This is the grip of a car key, 100,000 a year. It has to pass 0.6 N m from the fingers to a nickel silver blade and carry a split ring, 25 mm across, of 0.9 mm wire.

Lengths run back from the blade's shoulder. The metal is 3 mm thick and 10 wide down to 14, where it steps out to 20. It widens to 26 at 36 and ends at 41, 22 wide. Two 5 mm holes, at 7 and 18, are joined by a 2.6 mm slot. Notches 0.9 deep cut both edges from 10 to 13.

The first 6.3 mm go into the lock through a slot 10.6 x 3.3, so nothing may stand proud of the metal there. The grip must never work loose, in a hot car or a frozen one, -40 to +80 °C, and should be kind to pockets.

Nothing that is glued or clipped on would stay tight for years, so the head is moulded straight over the blade in glass-filled nylon (PA6-GF30). The melt fills the dumb-bell hole and the edge notches and locks the two together. In the shoulder it ends flush with the metal, so the key still enters the lock.

The bow starts 12 mm behind the shoulder. It is 33 mm across and 7 thick, which leaves up to 2 mm of plastic on each face of the tang and 3.5 mm outside its widest point. The faces step down to a 4 mm rim, so there are no sharp edges for pockets.

A curved slot, 4.6 mm wide, takes the split ring. It lies behind the tang, so the ring passes through plastic only, with about 3 mm left to the rim at its ends. It widens toward both faces for draft. Each face has a sunk, domed badge.

CAD program (CadQuery, mm):

```python
"""Key head."""

from math import asin, cos, degrees, radians, sin, tan
import cadquery as cq

PLAY = 0.1
BLADE_W, BLADE_T, BLADE_L, SHOULDER_W, SHOULDER_L = 8, 3, 29, 10, 12
TONGUE_D, TONGUE_W, TONGUE_AT = 5, 2.6, -7
EAR_W, EAR_Y = 0.9, (-13, -10)
TANG, TANG_HOLE_AT = [(5, -14), (10, -14), (13, -36), (11, -41)], -18
BOW_R, BOW_AT, BOW_LEAN, BOW_T = 16.5, -36.5, 9, 7
BOW_STEPS = [(0, 0, 0), (0.3, 0.1, 2), (1, 0.8, 2.7), (3.4, 6, BOW_T / 2)]  # inset at the rim, inset at the base, height
BOW_SLOT, BOW_SLOT_W, BOW_SLOT_DRAFT = [(-6.4, -45.3), (0, -46.8), (6.4, -45.3)], 4.6, 6
BADGE_R, BADGE_AT, BADGE_DOME = 7, -29, 0.6


def polar(r, angle):
    return r * cos(radians(angle)), r * sin(radians(angle))


def key_blank():
    """The blade before its tracks are cut, without its dumb-bell hole and two notches."""
    right = [(BLADE_W / 2, BLADE_L), (BLADE_W / 2, 0), (SHOULDER_W / 2, 0), *TANG]
    return (
        cq.Workplane("XY", origin=(0, 0, -BLADE_T / 2))
        .polyline(right + [(-x, y) for x, y in right[::-1]])
        .close()
        .extrude(BLADE_T)
        .edges("|Z")
        .fillet(0.4)
    )


def key_plastic():
    """The head's plastic that keys into the dumb-bell hole and two notches of the blade."""
    plane = cq.Workplane("XY", origin=(0, 0, -BLADE_T / 2))
    tongue = (
        plane.center(0, (TONGUE_AT + TANG_HOLE_AT) / 2)
        .rect(TONGUE_W, TONGUE_AT - TANG_HOLE_AT)
        .extrude(BLADE_T)
    )
    discs = (
        cq.Workplane("XY", origin=(0, 0, -BLADE_T / 2))
        .pushPoints([(0, TONGUE_AT), (0, TANG_HOLE_AT)])
        .circle(TONGUE_D / 2)
        .extrude(BLADE_T)
    )
    ear_x = (SHOULDER_W - EAR_W) / 2
    ears = (
        cq.Workplane("XY", origin=(0, 0, -BLADE_T / 2))
        .pushPoints([(side * ear_x, sum(EAR_Y) / 2) for side in (1, -1)])
        .rect(EAR_W, EAR_Y[1] - EAR_Y[0])
        .extrude(BLADE_T)
    )
    return tongue.union(discs).union(ears)


def bow_outline(inset, setback, height):
    r, base = BOW_R - inset, -SHOULDER_L - setback
    x, y = polar(r, BOW_LEAN)
    foot = x - (base - BOW_AT - y) * tan(radians(BOW_LEAN))
    wire = (
        cq.Workplane("XY")
        .moveTo(x, BOW_AT + y)
        .lineTo(foot, base)
        .lineTo(-foot, base)
        .lineTo(-x, BOW_AT + y)
        .threePointArc((0, BOW_AT - r), (x, BOW_AT + y))
        .close()
        .val()
    )
    bow = cq.Sketch().face(wire).vertices(">Y").fillet(2.5 + inset / 2).reset()
    return bow.moved(cq.Location((0, 0, height)))


def slot_outline(height):
    return (
        cq.Workplane("XY", origin=(0, 0, height))
        .moveTo(*BOW_SLOT[0])
        .threePointArc(*BOW_SLOT[1:])
        .offset2D(BOW_SLOT_W / 2 + height * tan(radians(BOW_SLOT_DRAFT)))
        .val()
    )


bow = cq.Workplane("XY").placeSketch(*[bow_outline(*step) for step in BOW_STEPS]).loft(ruled=True)
slot = cq.Solid.makeLoft([slot_outline(0), slot_outline(BOW_T / 2)], True)

# The domed badge, sunk in its ring
dome_edge, dome_rise = BADGE_R - 0.3, BADGE_DOME - PLAY
dome_r = (dome_edge**2 + dome_rise**2) / (2 * dome_rise)
mid_x, mid_y = polar(dome_r, 90 - degrees(asin(dome_edge / dome_r)) / 2)
badge = (
    cq.Workplane("XZ", origin=(0, BADGE_AT, BOW_T / 2))
    .moveTo(0, -PLAY)
    .lineTo(0, 0)
    .lineTo(BADGE_R + 0.5, 0)
    .lineTo(BADGE_R + 0.3, -BADGE_DOME)
    .lineTo(dome_edge, -BADGE_DOME)
    .threePointArc((mid_x, mid_y - dome_r - PLAY), (0, -PLAY))
    .close()
    .revolve(360, (0, 0, 0), (0, 1, 0))
)

head = bow.cut(cq.Workplane(obj=slot)).cut(badge).mirror("XY", union=True)
result = head.cut(key_blank()).union(key_plastic())
```
